A miniature ball carriage on a forearm brace has plastic end caps that break if they are used as stops, so this part must take the knocks at both ends of its travel, about 10 N from the hand. The carriage is 23.5 mm long and 17 mm wide, its top is 3.2 mm above the rail's top and 0.5 mm above the caps' outer ends, and it has four M2 threads, 8 mm apart along the rail and 12 mm across, by which a nylon bracket is screwed down on it. At one end of the rail a washer 6 mm across and 0.8 mm thick lies on the rail's top; at the other end a block rises 2.2 mm above it. The brace is worn indoors against a sweaty sleeve, at three pieces a year.

The knock has to bypass the caps and go into the bracket's screws. A strip laid over the carriage and turned down at both ends does that in one piece, clamped under the bracket by the screws that are there anyway.

It is cut from 0.5 mm stainless 304, which resists sweat and adds little height, then bent twice with a 0.5 mm inner radius. It measures 25 mm over the ends and 24 mm inside, so 0.25 mm stays free at each cap.

The ends reach down to 0.2 mm above the rail. They overlap the 0.8 mm washer by 0.6 mm and the block by 2 mm. At the washer, 10 N acts about 3 mm below the bend; even if only 6 mm of the width carries it, that is 10 × 3/0.25 = 120 MPa, so the end springs back.

Four 2.4 mm holes match the carriage's threads. Tumbling takes the edges off.

CAD program (build123d, mm):

```python
"""Carriage guard. Clamped on the carriage; its turned-down ends meet the stops before the plastic end caps do.
X runs along the rail from the carriage's middle; Z = 0 is the rail's underside, 4.8 mm below its top."""

from build123d import *

M2 = 2
M3 = 3
CLEARANCE = {M2: 2.4, M3: 3.4}
RAIL_H = 4.8
CARRIAGE_W = 17
GUIDE_H = 8
CARRIAGE_SCREWS = (8, 12)
GUARD_L, GUARD_T, GUARD_Z = 25, 0.5, RAIL_H + 0.2


def facing(origin, outward):
    """The place of a hole's mouth or a screw's head, with z pointing out of the work."""
    return Plane(origin, z_dir=outward).location


def grid(size):
    """Four points on a centred rectangle."""
    return [(x * size[0] / 2, y * size[1] / 2) for x in (-1, 1) for y in (-1, 1)]


def hole(mouth, outward, d, depth):
    with Locations(facing(mouth, outward)):
        Cylinder(d / 2, depth, align=(Align.CENTER, Align.CENTER, Align.MAX), mode=Mode.SUBTRACT)


with BuildPart() as guard:
    with BuildSketch(Plane.XZ) as side:
        with Locations((0, GUARD_Z)):
            Rectangle(GUARD_L, GUIDE_H + GUARD_T - GUARD_Z, align=(Align.CENTER, Align.MIN))
            Rectangle(GUARD_L - 2 * GUARD_T, GUIDE_H - GUARD_Z, align=(Align.CENTER, Align.MIN), mode=Mode.SUBTRACT)
        fillet(side.vertices().group_by(Axis.Y)[1], GUARD_T)
        fillet(side.vertices().group_by(Axis.Y)[-1], 2 * GUARD_T)
    extrude(amount=CARRIAGE_W / 2, both=True)
    for x, y in grid(CARRIAGE_SCREWS):
        hole((x, y, GUIDE_H + GUARD_T), (0, 0, 1), CLEARANCE[M2], GUARD_T)

result = guard.part
```
